Seven air hammers on a floor scabbler need one common air supply across the head. The manifold lies crosswise between two cheeks whose inner faces are 246 mm each side of the centre. End plugs, made to suit it, take up 20 mm at each end and hold it by one screw each.

- Outlets: seven hose elbows on top, M10 × 1 with 6 mm of thread, at the centre and every 66.7 mm to both sides.
- Inlet: a hose fitting with a 19 mm bore, in a boss made to suit, 25 mm to the left of centre. It must point forward and 40 degrees downward, clear of the hammers behind.

Pressure reaches 7 bar. The hammers use about 85 scfm at 6.2 bar. Plugs and boss have to be joined to it airtight. Five are needed a year.

A round tube suits this: its ends close with turned plugs, and the inlet can leave at any angle. I saw 452 mm of S235 tube, 50 outside with a 6 mm wall, which fills the space between the plugs. Mild steel lets plugs and boss be welded on airtight.

The elbows set the wall, not the pressure. At 7 bar the hoop stress is only 0.7 × 38 / 12 = 2.2 MPa, but an M10 × 1 thread of 6 mm wants 6 mm of metal, and so needs no bosses.

The bore is 38. The hammers' 0.04 m³/s of free air, compressed to 6.2 bar, passes it at about 5 m/s, so the end outlets get nearly the same pressure as the middle one.

The inlet hole is 20 mm, just over the fitting's 19, and sits between two outlets.

CAD program (CadQuery, mm):

```python
"""Manifold."""

import math

import cadquery as cq

CHEEK_X = 246
MANIFOLD_D = 50
MANIFOLD_WALL = 6
PLUG_COLLAR = 20
MANIFOLD_INLET_X = 25
INLET_DROOP = 40
BIT_D, CUT_WIDTH = 57, 457
BIT_PITCH = (CUT_WIDTH - BIT_D) / 6
HAMMERS = [k * BIT_PITCH for k in range(-3, 4)]
ELBOW_THREAD = 10
PORT_BORE = 20

INLET_WAY = cq.Vector(0, -math.cos(math.radians(INLET_DROOP)), -math.sin(math.radians(INLET_DROOP)))

half, r = CHEEK_X - PLUG_COLLAR, MANIFOLD_D / 2

tube = cq.Workplane("YZ").circle(r).circle(r - MANIFOLD_WALL).extrude(half, both=True)

elbow_holes = (
    cq.Workplane("XY", origin=(0, 0, r))
    .pushPoints([(x, 0) for x in HAMMERS])
    .circle(ELBOW_THREAD / 2)
    .extrude(-10)
)

inlet_plane = cq.Plane(
    origin=cq.Vector(MANIFOLD_INLET_X, 0, 0) + INLET_WAY * r,
    xDir=(1, 0, 0),
    normal=INLET_WAY * -1,
)
inlet = cq.Workplane(inlet_plane).circle(PORT_BORE / 2).extrude(12)

result = tube.cut(elbow_holes).cut(inlet)
```
